- Valve housing of a suction pool cleaner. It stands on a level foot, carries two leaning tubes, and sends water up one or the other.
- Datum O lies 13 mm above the foot's deck. s runs from O at 48° to the deck, v square to it and upward.
- Deck: ASA, solvent-cemented to the housing, with locating curbs at -59.5 and 39.1 mm from O, plus toward the tubes, and 42 apart sideways. Water enters here.
- Tubes: ASA, 34 mm outside, 30 bore, at v = ±23.5, ends at s = 95.
- Valve wedge: 24° included, apex radius 5 at s = 84, 73 long, 34 wide. It rocks 18° and must shut either tube. It has no pin: cheeks on a plate below reach up into the V, 34.4 wide at the deck, and end 0.8 from the wedge to keep it there.
- A nose cover rests on the front at v = 35.4.
- Bumper strap: 5 mm thick, inner face at v = -54, with two 7.5 mm eyes at s = 42 and 57, joined by a slit.
- Loads: 30 kPa suction; about 250 N along a tube, with 3 N m of bending; 20 N on the strap.
- Sun and chlorinated water. 50,000 a year.

The piece has to seal, hold two tubes in line and live in sun and chlorine. ASA does that and bonds to the tubes and the deck with solvent cement. It is injection moulded, split in the tubes' plane.

The wedge is 24° and swings 18°, so the V opens 42°, with a bottom radius of 5.05 mm. Each face is a seat with an oval port, which widens into a round bore up to its tube. One core from the foot forms the V and two from the top form the bores. They meet on the seats, so no undercut is needed.

The sockets are 27 mm deep and end on a shoulder. They taper from 34.6 to 34.1 mm, to guide the tube and leave room for cement. At 250 N the cement sees 250 / (π × 34 × 27) = 0.09 MPa, and the sockets' depth takes the bending.

Ribs tie the sockets together. A ribbed perch carries two barbed pegs, over which the strap's slit eyes spring.

The model, in FreeCAD:

```python
"""Main body."""

import math
import FreeCAD as App
import Part
from FreeCAD import Vector

wall = 2.5
least_draft = 0.6
lean = 48
axis_z = 49
tube_pitch = 47
tube_from = 95
tube_v = tube_pitch / 2
socket_r = 19.5
socket_bore, socket_mouth, port_r = 17.05, 17.28, 15.5  # tapered sockets for solvent cement
cover_z1 = 36
curb_h = 2.5
toe_x, heel_x = -59.4, 39  # the main body's ends, between the end curbs
apex_s, apex_r, apex_play = 84, 5, 0.05
seat_angle = 21
chamber_v, chamber_y0, chamber_y1 = 32.3, 17.4, 18.8
port_end = (15, 19.1, 9.6, 13.5)  # s, v, half height, half width; the wedge laps each port by 2 or more all round
body_top, body_y, body_v = 122, 20.8, 35.3
rib_t = 2.2
ear_rows = [((8, 35.3), 22, 27), ((46, 22), 26, 32), ((89, 4), 29, 32)]  # top line, half width of the top and of the bevel
ear_t = 4.2
ear_lip = [(-17, 35), (-6, 21), (22, 3), (52, -3.5), (74, -4), (88, 1.5)]
ear_lip_y = 31.5
bulkhead_s, bulkhead_y = (-19, 10), 27
gill = [(body_top, -7), (98, -8), (73, -19), (51, -27), (31, -30), (14, -24), (-4, -12)]
gill_y = 23.5
socket_ribs = [((body_top, 35), (36, 23), 21.5), ((body_top, 11), (84, 8), 19)]
ladder_s, ladder_v, ladder_y = (103, 113), 12, 15
bracket_s, bracket_v, bracket_r, bracket_ribs = (92, 106, 120), 26, 24.5, (43, 15.5)
keel = [(11, body_v), (bracket_s[0], 46)]
flank_ribs, flank_rib_z, flank_rib_y = [(-27, 55), (-10, 53)], 40, 24.6  # x and top of each
perch_s, perch_v, perch_y = (34, 66), -54, 9
body_pegs = (42, 57)
peg_d = 7
peg_barb = 0.6
body_peg_tip = (12, 2)
strap_t = 5


def sin(degrees):
    return math.sin(math.radians(degrees))


def cos(degrees):
    return math.cos(math.radians(degrees))


def tan(degrees):
    return math.tan(math.radians(degrees))


flat_xy = App.Placement()
upright_xz = App.Placement(Vector(0, 0, 0), App.Rotation(Vector(1, 0, 0), 90))
# X and Z of the cleaner, as the main body sees them
level = App.Placement(Vector(-axis_z * sin(lean), -axis_z * cos(lean), 0), App.Rotation(Vector(0, 0, 1), -lean))


def taper(length, draft=least_draft):
    return length * tan(draft)


def outline(points, place=flat_xy):
    """A closed figure through points (x, y)."""
    corners = [place.multVec(Vector(x, y, 0)) for x, y in points]
    return Part.makePolygon([*corners, corners[0]])


def section(points):
    """Half the section (radius, z) of a round piece."""
    return outline(points, upright_xz)


def mirrored(points):
    """Points on the +y side, followed by their images."""
    return [*points, *[(p[0], -p[1]) for p in reversed(points) if p[1]]]


def oblong(x0, x1, y0, y1, place=flat_xy):
    return outline([(x0, y0), (x1, y0), (x1, y1), (x0, y1)], place)


def oval(s, v, a, b):
    """An ellipse across X, with half axes a along Y and b, the longer, along Z."""
    centre = Vector(s, v, 0)
    return Part.Wire([Part.Ellipse(centre + Vector(0, 0, b), centre - Vector(0, a, 0), centre).toShape()])


def slab(figure, reach):
    """A figure extruded to both sides of the middle plane."""
    return Part.Face(figure.translated(Vector(0, 0, -reach))).extrude(Vector(0, 0, 2 * reach))


def drafted(figure, reach, draft):
    """The same with draft; figure(d) is the outline moved in by d."""
    end = figure(taper(reach, draft))
    return Part.makeLoft([end.translated(Vector(0, 0, -reach)), figure(0), end.translated(Vector(0, 0, reach))], True, True)


def spline(points):
    curve = Part.BSplineCurve()
    curve.interpolate(points)
    return curve.toShape()


def band(points, t, z):
    """A rib's outline, t thick along a smooth line through the points."""
    middle = spline([Vector(x, y, z) for x, y in points])
    inner = [middle.getParameterByLength(middle.Length * k / 12) for k in range(1, 12)]
    stations = [middle.FirstParameter, *inner, middle.LastParameter]
    a, b = [[middle.valueAt(u) + middle.tangentAt(u).cross(Vector(0, 0, way * t / 2)) for u in stations] for way in (1, -1)]
    return Part.Wire([
        spline(a),
        Part.LineSegment(a[-1], b[-1]).toShape(),
        spline(b),
        Part.LineSegment(b[0], a[0]).toShape(),
    ])


def rib(points, reach, t=rib_t):
    """A rib that stands out to both sides of the middle plane, with its draft."""
    return Part.makeLoft([band(points, t - 2 * taper(abs(z)), z) for z in (-reach, 0, reach)], True, True)


def strap_peg(tip, point):
    """A peg along Z, barbed above the strap, and fluted from both sides to keep its walls even."""
    r, grip = peg_d / 2, strap_t + 0.3
    half = section([(0, -1), (r, -1), (r, grip), (r + peg_barb, grip), (r + peg_barb, grip + 0.6), (point / 2, grip + tip), (0, grip + tip + point / 20)])
    peg = Part.Face(half).revolve(Vector(0, 0, 0), Vector(0, 0, 1), 360)
    for y in (wall / 2, -wall / 2 - r):
        peg = peg.cut(Part.makeBox(rib_t, r, grip + tip / 2, Vector(-rib_t / 2, y, 0)))
    return peg


def vee(r, v0, v1):
    """The valve's V with an apex of radius r, its walls running on from v0 to v1."""
    tip = apex_s + r / sin(seat_angle)
    knee = tip - v0 / tan(seat_angle)
    upper = Vector(apex_s + r * sin(seat_angle), r * cos(seat_angle), 0)
    lower = Vector(upper.x, -upper.y, 0)
    apex = Part.Arc(lower, Vector(apex_s + r, 0, 0), upper).toShape()
    walls = Part.makePolygon([
        upper,
        Vector(knee, v0, 0),
        Vector(-60, v1, 0),
        Vector(-60, -v1 - 8, 0),
        Vector(knee - 8 / tan(seat_angle), -v0 - 8, 0),
        lower,
    ])
    return Part.Wire([apex, *walls.Edges])


def chamber():
    wedge = outline(mirrored([(-61, chamber_y1), (apex_s + 6, chamber_y0)]), upright_xz)
    wedge = Part.Face(wedge.translated(Vector(0, -60, 0))).extrude(Vector(0, 120, 0))
    return slab(vee(apex_r + apex_play, chamber_v, chamber_v + 0.8), chamber_y1 + 1).common(wedge)


def turned(points, v):
    """A round piece about the tube axis at v."""
    return Part.Face(outline(points)).revolve(Vector(0, v, 0), Vector(1, 0, 0), 360)


def water_way(way):
    """A tube's socket, and the bore that narrows from it to the seat."""
    s, v, high, wide = port_end
    axis_v = way * tube_v
    bore = Part.makeLoft([oval(s, way * v, high, wide), oval(tube_from, axis_v, port_r - 0.01, port_r)], True)
    socket = turned([(tube_from, axis_v), (tube_from, axis_v + socket_bore), (body_top - 0.6, axis_v + socket_mouth), (body_top, axis_v + socket_mouth + 0.5),
                     (body_top, axis_v)], axis_v)
    return bore.fuse(socket)


def body_form():
    """The main body before its water ways are cored."""
    s, v, high, wide = port_end
    body = drafted(lambda d: vee(apex_r + 2.8 - d, body_v - d, body_v - d), body_y, 0.55)
    ports = []
    pieces = []
    for way in (1, -1):
        axis_v = way * tube_v
        ports.append(Part.makeLoft([oval(s, way * v, high + 3.3, wide + 3.4), oval(tube_from - 3, axis_v, socket_r - 0.61, socket_r - 0.6)], True))
        pieces.append(turned([(tube_from - 5, axis_v), (tube_from - 5, axis_v + socket_r - 1.2), (tube_from - 2, axis_v + socket_r), (body_top, axis_v + socket_r),
                              (body_top, axis_v)], axis_v))
    pieces.append(slab(oblong(apex_s, body_top, -tube_v, tube_v), wall / 2))
    for s in ladder_s:
        pieces.append(rib([(s, -ladder_v), (s, ladder_v)], ladder_y, 1.8))
    for start, end, reach in socket_ribs:
        pieces.append(rib([start, end], reach))
    # ears and gills
    (s0, v0), (s1, v1) = ear_rows[0][0], ear_rows[-1][0]
    across = App.Rotation(Vector(v0 - v1, s1 - s0, 0), Vector(0, 0, 1), Vector(s1 - s0, v1 - v0, 0), "ZXY")
    rows = [outline(mirrored([(0, 0), (-0.5, flat), (-ear_t + 0.8, edge), (-ear_t + 0.4, edge), (-ear_t, 0)]), App.Placement(Vector(at[0], at[1], 0), across))
            for at, flat, edge in ear_rows]
    pieces.append(Part.makeLoft(rows, True, False, False, 8))
    pieces.append(rib(ear_lip, ear_lip_y, wall))
    pieces.append(rib(gill, gill_y))
    pieces.append(rib([(s, body_v - wall / 2 - 0.1) for s in bulkhead_s], bulkhead_y, wall))
    pieces.append(slab(outline([*keel, (keel[1][0], tube_v), (keel[0][0], tube_v)]), rib_t / 2))
    for x, top in flank_ribs:
        pieces.append(drafted(lambda d: oblong(x - rib_t / 2 + d, x + rib_t / 2 - d, flank_rib_z + d, top - d, level), flank_rib_y, least_draft))
    # a square toe and heel, which drop between the deck's end curbs
    pieces.append(drafted(lambda d: oblong(toe_x + d, heel_x - d, cover_z1 - 1 + d, cover_z1 + curb_h + 0.5 - d, level), body_y, 0.55))
    for piece in pieces:
        body = body.fuse(piece)
    body = body.cut(slab(oblong(-200, 200, cover_z1 - 150, cover_z1, level), 100))
    body = body.cut(slab(oblong(body_top, body_top + 50, -150, 150), 100))

    # ribbed bracket on the upper socket
    pieces = []
    round_end = Part.makeCylinder(bracket_r, body_top, Vector(0, bracket_v, 0), Vector(1, 0, 0))
    for s in bracket_s:
        pieces.append(rib([(s, 34.5), (s, 60)], bracket_r).common(round_end))
    pieces.append(rib([(bracket_s[0], bracket_ribs[0]), (bracket_s[-1], bracket_ribs[0])], bracket_ribs[1], 2))
    pieces.append(slab(oblong(bracket_s[0], bracket_s[-1], tube_v, bracket_v + bracket_r - 3), 1.1))
    # perch for the strap's lower end
    pieces.append(rib([(s, perch_v + wall / 2) for s in perch_s], perch_y, wall))
    for s in (perch_s[0] + 2, perch_s[1] - 2):
        pieces.append(rib([(s, perch_v + 1), (s, -tube_v)], perch_y - 1))
    pieces.append(slab(oblong(perch_s[0] + 2, perch_s[1] - 2, perch_v + 1, -tube_v), 1.1))
    peg = strap_peg(*body_peg_tip)
    for s in body_pegs:
        place = App.Placement(Vector(s, perch_v, 0), App.Rotation(Vector(1, 0, 0), 90))
        pieces.append(peg.transformed(place.toMatrix()))
    for piece in pieces:
        body = body.fuse(piece)
    body = body.removeSplitter()
    for port in ports:
        body = body.fuse(port)
    return body


body = body_form()
for core in (chamber(), water_way(1), water_way(-1)):
    body = body.cut(core)

result = body
Part.show(result)
```
